We need 30,000 covers a year to close the underside of a small servo, 40.2 × 20 mm in plan, against rain. From the centre of the underside, the aluminium case above ends at z = 3.7 with an opening of 37.6 × 17.4 mm and, round it, a gasket 0.9 mm high in a rebate 39.4 × 19.2 mm and 0.7 mm deep; four 2 mm screws at (±17.8, ±7.7) pull 100 N each, with heads 4.2 mm across and a 1.9 × 0.5 mm O-ring on each shank, and the back of the 17 mm motor reaches down to z = 1.2 at x = −9.7. A 1 mm circuit board, 15.3 mm wide from x = 0.4 to 17.7, has its underside at z = 3.4 and is stopped from above near x = 3.9 and 15.2, a lead grommet rests on the +x rim, and the servo is tilted, that end first, into a 41 mm long opening.

Ledges, tongues and screw seats in one thin shell call for moulding, and PA6-GF30 carries the screws: 100 N on the ring between a 4.2 mm head and the 3.1 mm O-ring pocket is 16 MPa. The pocket is 0.4 mm deep, so the head squeezes the 0.5 mm ring by a fifth.

The floor is 0.9 mm thick, which leaves 0.3 mm under the motor. Six tongues locate the cover inside the case opening with 0.1 mm of play a side. Four ledges sit under the board where it is stopped from above. They lie 0.3 mm below a board of exactly 1 mm, and each carries a ridge 0.45 mm high, which narrows from 0.4 mm at its foot to 0.1 mm at its tip. 1 mm board stock varies by ±0.1 mm: boards of 0.9 to 1.1 mm crush the ridges by 0.05 to 0.25 mm and leave at least 0.2 mm of their height. With beads 0.15 mm high on ledges 0.2 mm higher, a 0.9 mm board would lie 0.05 mm loose, and a 1.1 mm board would have to press the beads flat to the ledges, which could keep the cover from closing on its gasket.

The corners are recessed 0.5 mm for the screw heads. Both end edges are bevelled 1 × 0.5 mm, to help the servo tilt into its opening. The outside leans 1° for release.

CAD program (build123d, mm):

```python
"""Bottom cover."""

import math
from build123d import *

LENGTH = 40.2
WIDTH = 20
CORNER_R = 1.3
WALL = 1.3
DRAFT = 0.5
LOWER_SEAM = 3.7
ROOM_L, ROOM_W = LENGTH - 2 * WALL, WIDTH - 2 * WALL
SLIP = 0.1  # play a side of the cover in the aluminium case
CASE_SCREW_X, CASE_SCREW_Y = 17.8, 7.7
CASE_HOLE_D = 2.2
CHANNEL_R = 1.15
CORNER_RECESS_R, CORNER_RECESS_H = 2.8, 0.5
TOP_SCREW_X = 3.9
CASE_GLAND_D = 3.1
CASE_GLAND_H = 0.4
CASE_SCREWS = [(i * CASE_SCREW_X, j * CASE_SCREW_Y) for i in (-1, 1) for j in (-1, 1)]
REBATE_H = 0.7
OUTPUT_X = 10.3
EDGE = 0.1
LIP_T, TONGUE_H, END_TONGUE_Y, END_TONGUE_L = 0.8, 1, 5.2, 1.8
CORNER_BOSS_R = 2
BOARD_RIB_X = 15.2
FLOOR_T, BOTTOM_EDGE_R = 0.9, 0.3
END_BEVEL_L = 1  # the bevelled ends let the servo tilt, lead first, into a frame opening of 41 x 20.5
LIP_TOP, LIP_FROM_X = LOWER_SEAM + REBATE_H - SLIP, -4
BOARD_FROM_X = 0.4
BOARD_T = 1
BOARD_TOP = LOWER_SEAM + REBATE_H
BOARD_Z = BOARD_TOP - BOARD_T
LEDGE_XS, LEDGE_L, LEDGE_REACH = (TOP_SCREW_X, BOARD_RIB_X), 2, 0.8
RIDGE_W, RIDGE_TIP_W, RIDGE_H, RIDGE_CRUSH = 0.4, 0.1, 0.45, 0.15  # a ridge on each ledge is crushed by the board, 0.1 more or less as its thickness varies; it is drawn as moulded
UP = (Align.CENTER, Align.CENTER, Align.MIN)


def level(z):
    return Plane.XY.offset(z)


def tapered(plan, start, end, angle=DRAFT):
    """Prisms of the plan from height start to end; they narrow toward end by the draft angle."""
    way, prisms = (0, 0, end - start), []
    for face in plan.faces():
        with BuildPart() as prism:
            extrude(level(start) * face, amount=abs(end - start), dir=way)
            draft(prism.faces().filter_by(Axis.Z, reverse=True), Plane((0, 0, start), z_dir=way), angle)
        prisms.append(prism.part)
    return prisms


def case_outline():
    with BuildSketch() as outline:
        RectangleRounded(LENGTH, WIDTH, CORNER_R)
    return outline.sketch


def corner_blocks(r):
    """A block in each corner of the case, rounded to r about the case screw."""
    reach = 4
    with BuildSketch() as blocks:
        with Locations([(x + math.copysign(reach - r, x), y + math.copysign(reach - r, y)) for x, y in CASE_SCREWS]):
            RectangleRounded(2 * reach, 2 * reach, r)
    return blocks.sketch


def spigot_outline():
    """What fits inside the case walls and clears the four case screws."""
    notches = corner_blocks(CHANNEL_R)
    with BuildSketch() as outline:
        Rectangle(ROOM_L - 2 * SLIP, ROOM_W - 2 * SLIP)
        add(notches, mode=Mode.SUBTRACT)
    return outline.sketch


def tongues():
    """Six tongues that locate the cover in the aluminium case."""
    x, y = ROOM_L / 2 - SLIP - LIP_T / 2, ROOM_W / 2 - SLIP - LIP_T / 2
    with BuildSketch() as sketch:
        with Locations((OUTPUT_X, y), (OUTPUT_X, -y)):
            Rectangle(7, LIP_T)
        with Locations((-x, END_TONGUE_Y), (-x, -END_TONGUE_Y)):
            Rectangle(LIP_T, END_TONGUE_L)
        with Locations((x, 4.4), (x, -4.4)):
            Rectangle(LIP_T, 1.1)
    return sketch.sketch


def bottom_cover_room():
    """The inside of the bottom cover, with screw bosses and ledges for the board"""
    bosses, ledge_top = corner_blocks(CORNER_BOSS_R + 0.1), BOARD_Z + RIDGE_CRUSH - RIDGE_H
    bay_x, bay_y = ROOM_L / 2 - SLIP - LIP_T, ROOM_W / 2 - SLIP - LIP_T
    with BuildSketch() as mouth:
        with Locations((-ROOM_L / 2, 0)):
            Rectangle(ROOM_L / 2 + LIP_FROM_X, ROOM_W, align=(Align.MIN, Align.CENTER))
        with Locations((LIP_FROM_X, 0)):
            Rectangle(bay_x - LIP_FROM_X, 2 * bay_y, align=(Align.MIN, Align.CENTER))
    # ribs under the end tongues, and two nibs that keep the board off the motor
    with BuildSketch() as ribs:
        with Locations([(-ROOM_L / 2, j * END_TONGUE_Y) for j in (-1, 1)]):
            Rectangle(2 * (LIP_T + SLIP), END_TONGUE_L)
        with Locations([(BOARD_FROM_X - EDGE - LIP_T / 2, j * bay_y) for j in (-1, 1)]):
            Rectangle(LIP_T, 2 * LEDGE_REACH)
    ledges, ridge_top = [(x, j * bay_y) for x in LEDGE_XS for j in (-1, 1)], ledge_top + RIDGE_H
    with BuildSketch(Plane.XZ) as ridge:
        Polygon((-RIDGE_W / 2, ledge_top), (RIDGE_W / 2, ledge_top), (RIDGE_TIP_W / 2, ridge_top), (-RIDGE_TIP_W / 2, ridge_top), align=None)
    with BuildPart() as room:
        add(tapered(mouth.sketch, LIP_TOP, FLOOR_T))
        add(tapered(bosses, LIP_TOP, FLOOR_T, -DRAFT), mode=Mode.SUBTRACT)
        add(tapered(ribs.sketch, LIP_TOP, FLOOR_T, -DRAFT), mode=Mode.SUBTRACT)
        with Locations(CASE_SCREWS):
            Cylinder(CORNER_RECESS_R + FLOOR_T, CORNER_RECESS_H + FLOOR_T, align=UP, mode=Mode.SUBTRACT)
        with Locations(ledges):
            Box(LEDGE_L, 2 * LEDGE_REACH, ledge_top, align=UP, mode=Mode.SUBTRACT)
        for x, y in ledges:
            extrude(Pos(x, y) * ridge.sketch, amount=LEDGE_REACH, both=True, mode=Mode.SUBTRACT)
    return room.part


outline, locators, room = spigot_outline(), tongues(), bottom_cover_room()
with BuildPart() as cover:
    add(tapered(case_outline(), LOWER_SEAM, 0, 2 * DRAFT))
    fillet(cover.faces().sort_by(Axis.Z)[0].edges(), BOTTOM_EDGE_R)
    with BuildSketch(Plane.XZ):
        Polygon((LENGTH / 2 - END_BEVEL_L, 0), (LENGTH / 2, 0), (LENGTH / 2, CORNER_RECESS_H), align=None)
        mirror(about=Plane.YZ)
    extrude(amount=WIDTH / 2, both=True, mode=Mode.SUBTRACT)
    with Locations(CASE_SCREWS):
        Cylinder(CORNER_RECESS_R, CORNER_RECESS_H, align=UP, mode=Mode.SUBTRACT)
    extrude(level(LOWER_SEAM) * outline, amount=LIP_TOP - LOWER_SEAM)
    add(room, mode=Mode.SUBTRACT)
    extrude(level(LIP_TOP) * locators, amount=TONGUE_H)
    with Locations([(x, y, CORNER_RECESS_H) for x, y in CASE_SCREWS]):
        Cylinder(CASE_HOLE_D / 2, LOWER_SEAM, align=UP, mode=Mode.SUBTRACT)
        Cylinder(CASE_GLAND_D / 2, CASE_GLAND_H, align=UP, mode=Mode.SUBTRACT)

result = cover.part
```
